A swing arm holds its hinge from above and below, and this member links the two levels. Datum: the underside of the arm, a box tube 60 wide. The lower level is a box tube 50 wide and 60 high, coming from the hinge, with its centre 259 below the datum; it ends 185 from the hinge's axis, against your part. On the far side a brace of 40 x 40 arrives 264 below the datum, rising outward at 10 degrees. With the elbow square, the lower tube pushes sideways with up to 5.9 kN, and its push acts 210 from your part's centre line. All joints are permanent. We make 120 arms a year.

The sideways push does two things: it bends the strut with 5.9 kN × 0.259 m = 1.5 kN m and twists it with 5.9 × 0.21 = 1.2 kN m. An open section would be poor at the second, so I use box section.

It is 50 x 60 with a 5 mm wall, and stands with its 60 side across the arm. That matches the arm's width and puts the depth where the bending is. The section modulus is 15 cm³, so the bending makes 102 MPa; the twist adds 1.24 kN m / (2 × 45 × 55 × 5) = 50 MPa of shear. Both suit S355 with welded ends.

The length is 295. The foot then ends 6 below the lower tube and 11 below the brace, so both can be welded all round. Both ends are square saw cuts, and it has no holes.

The model, in CadQuery:

```python
"""Arm strut, lying along x: its foot is at x = 0 and the arm's underside at x = 295. Its 60 side lies along z.
ARM_Z and STRUT_FOOT are heights over the floor."""

import cadquery as cq

ARM_TUBE = (60, 100, 6)
ARM_Z = 2455
YOKE_TUBE = (50, 60, 5)
ARM_UNDER = ARM_Z - ARM_TUBE[1] / 2
STRUT_FOOT = 2110


def box_tube(width, height, wall, length):
    outer = cq.Workplane("YZ").rect(width, height).extrude(length).edges("|X").fillet(1.5 * wall)
    inner = (
        cq.Workplane("YZ")
        .rect(width - 2 * wall, height - 2 * wall)
        .extrude(length)
        .edges("|X")
        .fillet(0.5 * wall)
    )
    return outer.cut(inner)


strut = box_tube(*YOKE_TUBE, ARM_UNDER - STRUT_FOOT)

result = strut
```
